The V-tail of a foam airplane plugs into carbon sleeves inside the tail boom. At two stations along the boom, a cross piece must join the left sleeve to the right one, so that bending passes across without loading the foam.

- Datum: the point on the centre line where the two sleeve axes meet.
- Sleeves: 8 mm outside, rising 35° to each side, from 8 to 78 mm out along their axes.
- Each tail panel pushes with up to 12 N, square to itself, 230 mm out. Assume that one station takes it all.
- At the front station, two 2 mm leads pass close to the centre line, 23 mm above the datum.
- The boom's foam reaches 57 mm to each side, 13 mm below and 50 mm above the datum. Round each sleeve it ends sooner, on a flat square to the sleeve, 60 mm out along its axis.
- The piece is bonded in while the boom is open in two halves.
- Needed: 4,000 a year.

The sleeves and both loads lie in one plane, so a flat plate across the boom does the job. I cut it by laser from 3 mm birch plywood. It is 96 mm wide and 48 mm high, which leaves foam all round it.

Each sleeve lies in a slot 8.1 mm wide that is open at the outer edge, so it can be bonded along its length. About 42 mm of sleeve is held. The panel's load acts some 200 mm beyond the middle of that length: 12 × 0.2 = 2.4 N m. Spread along the slot, that is a couple of about 86 N on a 28 mm arm, light work for glue and wood.

The slots stop short of each other, so the wood runs unbroken from side to side on the centre line. A 12 mm hole there passes the leads.

The model, in build123d:

```python
"""Tail former. Ties a left and a right tail sleeve together; each is bonded into a slot.

The origin is on the centre line, 46 mm above the point where the sleeve axes meet.
Heights, named z, run along the sketch's y.
"""

from build123d import *

GLUE = 0.05
PLY = 3
DIHEDRAL = 35
TAIL_APEX_Z = -46
CUFF_X = 78
TAIL_SLEEVE = (8, 6.15, 70)
TAIL_FORMER = [(14, -53, 10), (36, -46, 10), (49, -29, 4), (32, -5, 4)]  # half outline: x, z, corner radius
FORMER_WINDOW, FORMER_WINDOW_Z = 12, -23


def rounded_outline(points):
    """An outline through points (u, v, corner radius)."""
    with BuildSketch() as outline:
        Polygon(*[p[:2] for p in points], align=None)
        for u, v, radius in points:
            if radius:
                fillet(outline.vertices().sort_by_distance((u, v, 0))[0], radius)
    return outline.sketch


def symmetric_outline(half):
    return rounded_outline(half + [(-u, v, r) for u, v, r in half[::-1] if u])


outside, _, length = TAIL_SLEEVE
with BuildPart() as former:
    with BuildSketch():
        add(symmetric_outline(TAIL_FORMER))
        with Locations([Pos(0, TAIL_APEX_Z) * Rot(0, 0, angle) * Pos(CUFF_X - length / 2, 0) for angle in (DIHEDRAL, 180 - DIHEDRAL)]):
            Rectangle(length + 1, outside + 2 * GLUE, mode=Mode.SUBTRACT)
        with Locations((0, FORMER_WINDOW_Z)):
            Circle(FORMER_WINDOW / 2, mode=Mode.SUBTRACT)
    extrude(amount=PLY)

result = former.part
```
